A sliding pin locks the tilting frame of a panel lifter. It shoots over the edge of a 10 mm plate of 450 HB steel, or into a notch in it, 20.8 mm wide, and carries up to 3.9 kN across its nose. Outdoors, 300 a year.

Datum is the housing's mouth; depths run inward. The plate's near face stands 1.5 mm outside. Two dry bushes guide the pin: bore 20 mm from 0 to 15, and bore 14 mm from 56.5 to 68.5, where the housing ends.

A spring, 16.8 mm inside and 19.8 mm outside, rests on the inner bush's face at 56.5 and pushes the pin out. It should be 39 mm long when locked.

A rope pulls the pin back by an M8 eye bolt, which enters it by up to 19 mm. A 24 mm washer under its nut stops the pin on the housing's end. The pin must clear the plate within 12 mm and stop at 12.5 mm.

The bushes and spring call for three steps, so this is a turned part, 79 mm long.

- **Nose:** for the 20 mm bush, 28 mm long. It enters the plate by 9 mm, so it is free after 9 mm. Its first 4 mm taper by 1 mm on the radius, to find the notch.
- **Middle:** 16 mm, inside the spring. The shoulder behind the nose takes the spring at 39 mm. The middle's other end meets the inner bush after 12.5 mm and is the stop.
- **Stem:** for the 14 mm bush. It ends flush with the housing, so the washer seats on both.

The stem is tapped M8, 22 mm deep.

Even with the load at the taper's edge, 6.5 mm out, bending is 3,900 × 6.5 / 785 = 32 MPa. Wear matters more. I choose 42CrMo4, harden the nose, and grind and chrome both sliding diameters. They are made 0.07 mm under the bushes' size to leave room for 15 µm of chrome.

The part in FreeCAD (millimetres):

```python
"""Latch pin. z runs inward from its tip, which stands 10.5 mm outside the housing's mouth when locked."""

import FreeCAD as App
import Part
from FreeCAD import Vector

LEG_W = 50
FOOT_T = 6
FOOT_W = LEG_W + 2 * FOOT_T
LATCH_D = 20
LATCH_REACH = 12
LATCH_TRAVEL = 12.5
LATCH_PLAY = 0.07
BARREL_TAIL = 5
STEM_BUSH_L = 12
STEM_BUSH_T = 1
NOSE_L, NOSE_CONE, STEP_D, STEM_D, STEM_THREAD = 28, 4, 16, 14, 22
BARREL_FLOOR = STEM_BUSH_L - STEM_BUSH_T - BARREL_TAIL
SPRING_SEAT = BARREL_FLOOR + STEM_BUSH_T
PITCH = {3: 0.5, 4: 0.7, 5: 0.8, 6: 1, 8: 1.25, 10: 1.5, 12: 1.75, 16: 2}
BREAK = 0.5  # chamfer on turned ends


def round_part(profile):
    """A profile of (radius, z) turned about z."""
    points = [Vector(r, 0, z) for r, z in profile]
    face = Part.Face(Part.makePolygon(points + points[:1]))
    return face.revolve(Vector(0, 0, 0), Vector(0, 0, 1), 360)


NOSE_R, STEM_R = (LATCH_D - LATCH_PLAY) / 2, (STEM_D - LATCH_PLAY) / 2
STEP_END, STEM_END = FOOT_W + LATCH_REACH - SPRING_SEAT - LATCH_TRAVEL, FOOT_W + LATCH_REACH + BARREL_TAIL
LATCH_PROFILE = [(0, 0), (NOSE_R - 1, 0), (NOSE_R, NOSE_CONE), (NOSE_R, NOSE_L), (STEP_D / 2, NOSE_L), (STEP_D / 2, STEP_END), (STEM_R, STEP_END), (STEM_R, STEM_END - BREAK), (STEM_R - BREAK, STEM_END), (0, STEM_END)]

pin = round_part(LATCH_PROFILE)
pin = pin.cut(Part.makeCylinder(4, STEM_THREAD, Vector(0, 0, STEM_END - STEM_THREAD)))
pin = pin.cut(Part.makeCylinder((8 - PITCH[8]) / 2, STEM_THREAD + 3, Vector(0, 0, STEM_END - STEM_THREAD - 3)))

result = pin
Part.show(result)
```
